Design the side wall of a demolition machine's middle arm. Two of them, 110 mm apart, are joined by welded plates above and below.

Coordinates run from the inner pivot, x toward the outer pivot, y up.

- Four pivots, each in a welded ring of 60 mm diameter: inner pivot (0, 0); lifting cylinder (265, −68); next arm's cylinder (438, −93); outer pivot (1179, 0).
- Each cylinder loads its pin with up to 66 kN, half to each wall.
- When a jammed tool holds the outer pivot against the lifting cylinder's full push, the pair is bent with 7.9 kNm at x = 660, less further out.
- The welded plates are 8 mm thick and fill the 110 mm between the walls: one from y = 26.5 up, over x = 60 to 1110, the other from y = −32 up, over x = 345 to 1095.
- One 13 mm hose must pass through each wall, at a slant, between x = 335 and 360, to the second cylinder.
- Breaker shocks, rubble, weather; people handle the edges.
- 300 walls a year.

The four pins draw the shape. I put 40 to 42 mm of plate round each centre, which leaves at least 9.8 mm outside the 60.4 mm ring holes, and join these lobes by tangents, so there are no corners for cracks to start from.

The plate is 8 mm S355, laser-cut. A pin's 33 kN on 60.4 × 7.94 mm is 69 MPa. Castings would need patterns that 300 pieces a year don't repay.

The wall is deepest round the cylinder pins, where the large forces enter. Beyond them a 200 mm radius brings it down to 80 mm by x = 660, and it stays so to the outer pivot. The lifting cylinder's 66 kN, 274 mm from the inner pivot, can meet 15.3 kN at the outer one, and 15.3 kN × 519 mm is the 7.9 kNm there. Without the plates that close the box, half of it would give 3.95 kNm / 8,470 mm³ = 466 MPa, over the steel's 355. With them the pair has 53,600 mm³ and sees 147 MPa, so the arm must not be loaded before both plates are welded in.

A 76 × 32 slot at (364, −56) passes the slanting hose. It lies between the two cylinder pins, where the wall is deep. The edges are broken for hands and paint.

CAD program (build123d, mm):

```python
"""Second arm side."""

import math
from build123d import *

T8 = 7.94
RING_HOLE = 60.4
ARM_2, LIFT_PIN, ANCHOR_3 = 1179, (265, -68), (438, -93)


def polar(length, angle, origin=(0, 0)):
    return origin[0] + length * math.cos(math.radians(angle)), origin[1] + length * math.sin(math.radians(angle))


def heading(a, b):
    return math.degrees(math.atan2(b[1] - a[1], b[0] - a[0]))


def joined(turns):
    """A face from corners (start, middle, end), with straight lines between them."""
    edges = []
    for (start, middle, end), (following, _, _) in zip(turns, turns[1:] + turns[:1]):
        if math.dist(start, end) > 1e-6:
            edges.append(Edge.make_three_point_arc(start, middle, end))
        if math.dist(end, following) > 1e-6:
            edges.append(Edge.make_line(end, following))
    face = Face(Wire(edges))
    return face if face.normal_at().Z > 0 else -face


def lobes(*circles):
    """The anticlockwise outline that runs tangent round circles (x, y, r); a negative r is a hollow, 0 a sharp corner."""
    runs = [heading(a, b) - math.degrees(math.asin((b[2] - a[2]) / math.dist(a[:2], b[:2]))) for a, b in zip(circles, circles[1:] + circles[:1])]
    turns = []
    for (x, y, r), arrive, leave in zip(circles, runs[-1:] + runs[:-1], runs):
        sweep = (leave - arrive) % 360 if r > 0 else -((arrive - leave) % 360)
        turns.append(tuple(polar(r, arrive - 90 + sweep * f, (x, y)) for f in (0, 0.5, 1)))
    return joined(turns)


def holes(diameter, points):
    """Round holes in the open sketch."""
    with Locations(*points):
        Circle(diameter / 2, mode=Mode.SUBTRACT)


with BuildPart() as side:
    with BuildSketch():
        add(lobes((0, 0, 40), (*LIFT_PIN, 42), (*ANCHOR_3, 42), (660, -240, -200), (ARM_2, 0, 40)))
        holes(RING_HOLE, [(0, 0), LIFT_PIN, ANCHOR_3, (ARM_2, 0)])
        with Locations((364, -56)):
            SlotOverall(76, 32, mode=Mode.SUBTRACT)  # for the hose to the next arm's cylinder
    extrude(amount=T8)

result = side.part
```
